Technicians unscrew this part by hand to renew a valve's rotor, and its spring setting must survive that. Taking the valve's front face as zero and forward as positive, the valve offers a 9/16-24 thread back to -7.3 mm and a wider relief back to -9.3 mm; the rotor's 7 mm head ends at -5.5 mm. Inside go a plunger with a 10 mm flange, whose rear face works at -5 mm and must follow the rotor back by 0.8 mm, a spring 9.8 mm across that ends at 9.1 mm, and a 7/16-28 setting screw from there to 15.6 mm. The spring pushes with 70 N in an oven at up to 150 °C, and 2,000 are made a year.

Everything here is round and threaded, so it is turned from 303 stainless, which cuts freely and stands the heat.

The nose is 8.8 mm long and stops 0.5 mm short of the relief's end. It carries 5.5 mm of thread, about five turns, with a plain 12.7 mm lead ahead of it to find the hole. An undercut lets the shoulder close on the valve's face, so the part always returns to the same depth.

The nose has an end wall with a 7.5 mm opening. The rotor's head passes through it, but the plunger's flange cannot, so plunger and spring stay inside when the unit comes out. The wall lies 1.1 mm behind the flange, more than the 0.8 mm of wear.

The 10.2 mm bore guides the plunger and is also the tap drill size for the setting screw, whose thread is 8.5 mm deep. A 17.5 mm diamond knurl gives the fingers grip.

CAD program (CadQuery, mm):

```python
"""Preload housing."""

from math import cos, radians, sin
import cadquery as cq

UN_7_16_28 = (11.11, 0.907, 10.2)
UN_9_16_24 = (14.29, 1.058, 13.2)
BREAK = 0.3
PRELOAD_D = 17.5
PRELOAD_L = 15.8
PRELOAD_EDGE = 0.8
KNURL_TEETH, KNURL_PITCH, KNURL_DEPTH = 44, 1.2, 0.25  # rolled diamond knurl
NOSE_L, NOSE_D, NOSE_PLAIN_L, NOSE_BORE, NOSE_WALL, UNDERCUT_L = 8.8, 12.7, 1.5, 7.5, 2.7, 1.8  # five turns engage; the spring's 70 N puts about 0.6 MPa of shear on them
ADJUST_THREAD_L = 8.5


def half_section(outside):
    """The section of a turned piece; the outline runs toward +Z."""
    points = [(0, outside[0][1]), *outside, (0, outside[-1][1])]
    return cq.Workplane("XZ").polyline([(d / 2, z) for d, z in points]).close()


def barrel(d, z0, z1, edge=BREAK):
    """The outline of a cylinder with both edges chamfered; a negative edge makes it a bore."""
    return [(d - 2 * edge, z0), (d, z0 + abs(edge)), (d, z1 - abs(edge)), (d - 2 * edge, z1)]


def polar(r, angle):
    return r * cos(radians(angle)), r * sin(radians(angle))


PRELOAD_THREAD_FROM = NOSE_PLAIN_L - NOSE_L
PRELOAD_NOSE = [*barrel(NOSE_D, -NOSE_L, 0)[:2], (NOSE_D, PRELOAD_THREAD_FROM), (UN_9_16_24[0], PRELOAD_THREAD_FROM + (UN_9_16_24[0] - NOSE_D) / 2), (UN_9_16_24[0], -UNDERCUT_L)]
PRELOAD_GRIP = [*barrel(PRELOAD_D, 0, PRELOAD_L)[:2], *barrel(PRELOAD_D, 0, PRELOAD_L, PRELOAD_EDGE)[2:]]
PRELOAD_INSIDE = [(NOSE_BORE, -NOSE_L), (NOSE_BORE, NOSE_WALL - NOSE_L), (UN_7_16_28[2], NOSE_WALL - NOSE_L), (UN_7_16_28[2], PRELOAD_L - ADJUST_THREAD_L),
                  (UN_7_16_28[0], PRELOAD_L - ADJUST_THREAD_L), *barrel(UN_7_16_28[0], 0, PRELOAD_L, -0.2)[2:]]


def knurled_grip():
    """A diamond knurl: peaks and valleys alternate, half a pitch apart each way."""
    rows, columns, facets = 2 * round(PRELOAD_L / KNURL_PITCH), 2 * KNURL_TEETH, []

    def point(column, row):
        r = PRELOAD_D / 2 - KNURL_DEPTH * ((column + row) % 2)
        return cq.Vector(*polar(r, (column % columns) * 360 / columns), row * PRELOAD_L / rows)

    for i in range(columns):
        for j in range(rows):
            a, b, c, d = point(i, j), point(i + 1, j), point(i + 1, j + 1), point(i, j + 1)
            facets += [(a, b, c), (a, c, d)] if (i + j) % 2 else [(a, b, d), (b, c, d)]
    ends = [[point(i, j) for i in range(columns)] for j in (0, rows)]
    faces = [cq.Face.makeFromWires(cq.Wire.makePolygon(corners, close=True)) for corners in facets + ends]
    return cq.Solid.makeSolid(cq.Shell.makeShell(faces))


chamfers = [PRELOAD_GRIP[0], (PRELOAD_D + 1, BREAK + 0.5), (PRELOAD_D + 1, PRELOAD_L - PRELOAD_EDGE - 0.5), PRELOAD_GRIP[-1]]
axis = (0, 0, 0), (0, 1, 0)
result = (
    cq.Workplane(obj=knurled_grip())
    .intersect(half_section(chamfers).revolve(360, *axis))
    .union(half_section([*PRELOAD_NOSE, (NOSE_D, -UNDERCUT_L), (NOSE_D, 0)]).revolve(360, *axis))
    .cut(half_section(PRELOAD_INSIDE).revolve(360, *axis))
)
```
